Job: hold the moving end of a drag chain on the cross carriage of a laser engraver. The chain carries the laser's leads and air tube and runs behind the carriage.

Datum: the left one of two M2.5 threads in the top edge of the carriage's front wall. x to the right, y to the rear, z up.

- The second thread is at x 14. The wall's edge is 5 thick, from y -2.5 to 2.5, and is the only face to stand on.
- The chain is 27 wide, from y 30.5 to 57.5, with its upper face at z 41. It takes two M3 screws from below at x 1 and 10, y 44, and runs off to the right.
- The cross belt runs below z 0 behind the wall. Keep that space open.

Load: 100 N down from a hand at the chain's screws; speeds up to 1,000 mm/s. 1,500 a year.

The bracket has to step back over the belt, rise in front of the chain and reach over it. Two bends in one strip do that: 5052 sheet, 3 mm thick, 31 wide, laser-cut, with 4 mm inside radii.

The upright stands with its rear face at y 26.5, which leaves 4 to the chain's side. The top arm runs to y 59, just past the chain.

A hand's push bends the foot most where it leaves the wall: 100 x 41.5 / (31 x 9 / 6) = 89 MPa, under half the yield.

The screws are the weak spot. The foot pries on the wall's rear edge, only about 2.1 behind them once its rounding is counted, so each sees 100 x 41.9 / 2.1 / 2, about 1 kN. That is 295 MPa in an M2.5 screw and needs a test.

Two spare 3.4 holes sit in the upright.

The part in CadQuery (millimetres):

```python
"""X chain bracket. The brief's datum lies at x -58, y -13, z 135 here; the axes point the same ways."""

import cadquery as cq

CLEAR = {2.5: 2.9, 3: 3.4, 4: 4.5, 5: 5.5}
HEAD_X = 45
CAR_FRONT = -15.5
CAR_T = 5
CAR_REAR = 12
CAR_Z = (100, 135)
BRACKET_SCREWS = (-58, -44)
CHAIN_SCREWS = (5, 14)
X_CHAIN_MOVING, X_CHAIN_TOP, X_CHAIN_ACROSS = HEAD_X - 62, 176, 31
BRACKET_T = 3
BRACKET_R = 4
CORNER_R = 2
X_BRACKET_X, X_BRACKET_SPARE, MIDDLE = (-69, -38), (154, 164), BRACKET_T / 2

OUTER_R = BRACKET_R + BRACKET_T
FRONT, REAR = CAR_FRONT - 2, 46
WALL_FRONT, WALL_REAR = CAR_REAR - MIDDLE, CAR_REAR + MIDDLE

# Sheet folded along its middle line
bracket = (
    cq.Workplane("YZ", origin=(X_BRACKET_X[0], 0, 0))
    .moveTo(FRONT, CAR_Z[1])
    .hLineTo(WALL_REAR - OUTER_R)
    .tangentArcPoint((OUTER_R, OUTER_R))
    .vLineTo(X_CHAIN_TOP - BRACKET_R)
    .tangentArcPoint((BRACKET_R, BRACKET_R))
    .hLineTo(REAR)
    .vLineTo(X_CHAIN_TOP + BRACKET_T)
    .hLineTo(WALL_FRONT + OUTER_R)
    .tangentArcPoint((-OUTER_R, -OUTER_R))
    .vLineTo(CAR_Z[1] + BRACKET_T + BRACKET_R)
    .tangentArcPoint((-BRACKET_R, -BRACKET_R))
    .hLineTo(FRONT)
    .close()
    .extrude(X_BRACKET_X[1] - X_BRACKET_X[0])
)

# The corners at both ends of the folded section
bracket = bracket.faces("<Y or >Y").edges("|Z").fillet(CORNER_R)

# Carriage screws
bracket = (
    bracket.copyWorkplane(cq.Workplane("XY", origin=(0, 0, CAR_Z[1])))
    .pushPoints([(x, CAR_FRONT + CAR_T / 2) for x in BRACKET_SCREWS])
    .circle(CLEAR[2.5] / 2)
    .cutBlind(BRACKET_T)
)

# Spare holes in the upright
bracket = (
    bracket.copyWorkplane(cq.Workplane("XZ", origin=(0, WALL_FRONT, 0)))
    .pushPoints([(sum(X_BRACKET_X) / 2, z) for z in X_BRACKET_SPARE])
    .circle(CLEAR[3] / 2)
    .cutBlind(-BRACKET_T)
)

# Chain screws
bracket = (
    bracket.copyWorkplane(cq.Workplane("XY", origin=(0, 0, X_CHAIN_TOP)))
    .pushPoints([(X_CHAIN_MOVING - HEAD_X + s, X_CHAIN_ACROSS) for s in CHAIN_SCREWS])
    .circle(CLEAR[3] / 2)
    .cutBlind(BRACKET_T)
)

result = bracket
```
